A tacked weldment of 70 kg is pushed sleeve-first onto a steel flange and clamped there. Please design the rod through its middle that the clamp pulls on; 24 a year.

The flange's work face is the datum. The flange is 18 mm thick, and behind it is the inside of a tube, 115 mm wide and 400 deep. The work's sleeve (bore 172) reaches to 325 mm. The clamp's loose pieces follow to 380, then a nut. Two locating discs sit on the rod at 0 to 25 and 200 to 225 mm and take their bores from it, as do flange and clamp.

The clamp pulls with 28 kN. Before it is tight, the work's weight hangs on the rod. The nut comes off at every change of work, amid spatter.

No weld should carry the clamp's force, so the rod goes through the flange from behind and pulls on a head of its own, 48 mm across and 16 thick. 28 kN shear that head with 28,000 / (π × 36 × 16) = 15 MPa and press its chamfered face on the flange with 49 MPa. Head and hole are round, so the nut, at about 0.2 × 36 mm × 28 kN = 200 N m, could turn the rod. A 5 mm fillet weld round the head, laid before the tube goes on, stops that; the pull still goes straight from head to flange.

The shank is 36 mm. The work's 690 N, about 165 mm out, bend it with 114 N m, or 25 MPa. So plain S235 is enough, turned from bar in one piece.

The M36 thread runs from 345 to 430 mm: it begins under the clamp's pieces, so the nut always reaches them, and goes past the nut's end at 411. Its coarse 4 mm pitch stands up to dirt and daily use. A neck of 30 mm before it lets the threading tool run out; there the pull is 40 MPa. A 28 mm nose, 12 long, guides clamp and nut on.

The part in OpenSCAD (millimetres):

```openscad
// Clamp spindle.

$fn = 96;

FACING = 2;
OUTRIGGER_FLANGE = [230, 20 - FACING];
SPINDLE_D = 36;
SPINDLE_THREAD = [345, 430];  // z from, to
SPINDLE_HEAD = [48, 16];      // diameter, height
SPINDLE_NOSE = [28, 442];     // diameter, z of its top
RELIEF = [30, 8];             // diameter, width
LEAD_IN = 1.5;

// A turned profile (r, z), anticlockwise, with a chamfer on each square outer corner.
module clamp_spindle_profile() {
    head_r = SPINDLE_HEAD[0] / 2;
    head_top = -OUTRIGGER_FLANGE[1];
    head_bottom = head_top - SPINDLE_HEAD[1];
    r = SPINDLE_D / 2;
    relief_r = RELIEF[0] / 2;
    relief_bottom = SPINDLE_THREAD[0] - RELIEF[1];
    nose_r = SPINDLE_NOSE[0] / 2;

    polygon([
        [0, head_bottom],
        // head
        [head_r - LEAD_IN, head_bottom],
        [head_r, head_bottom + LEAD_IN],
        [head_r, head_top - LEAD_IN],
        [head_r - LEAD_IN, head_top],
        // shank
        [r, head_top],
        [r, relief_bottom - LEAD_IN],
        [r - LEAD_IN, relief_bottom],
        // thread relief
        [relief_r, relief_bottom],
        [relief_r, SPINDLE_THREAD[0]],
        // thread
        [r - LEAD_IN, SPINDLE_THREAD[0]],
        [r, SPINDLE_THREAD[0] + LEAD_IN],
        [r, SPINDLE_THREAD[1] - LEAD_IN],
        [r - LEAD_IN, SPINDLE_THREAD[1]],
        // nose
        [nose_r, SPINDLE_THREAD[1]],
        [nose_r, SPINDLE_NOSE[1] - LEAD_IN],
        [nose_r - LEAD_IN, SPINDLE_NOSE[1]],
        [0, SPINDLE_NOSE[1]]
    ]);
}

module clamp_spindle() {
    rotate_extrude()
        clamp_spindle_profile();
}

clamp_spindle();
```
